Two places on a sealed disk drive have to be closed after assembly, and one part should serve both. The first is a 4 mm hole in the centre of a round recess, 10.2 mm across and 0.2 mm deep, in the cast body; the seal must not stand out of the recess. The second is a screw well in the steel cover, 5.6 mm wide at its mouth, with the screw head 0.1 mm below the surface. A vent elsewhere keeps the pressure nearly even, so the seal carries almost no load, but it must keep out dust for the drive's life in air of 10 to 40 °C. With two in each drive, 2,000,000 are needed a year.

With hardly any pressure to hold, an adhesive film is enough. It is metallised PET, 0.1 mm thick, cut on a steel-rule die. In the 0.2 mm recess it stays 0.1 mm below the surface.

The diameter of 8.6 mm comes from the two places together. It laps the 4 mm hole by 2.3 mm all round and the 5.6 mm well by 1.5 mm. In the recess it leaves 0.8 mm on every side for placing it. A plain disc needs no turning to fit, and one size means one die and one reel for both places.

The model, in CadQuery:

```python
"""Port foil."""

import cadquery as cq

PORT_FOIL_D = 8.6
FOIL_T = 0.1

result = cq.Workplane("XY").circle(PORT_FOIL_D / 2).extrude(FOIL_T)
```
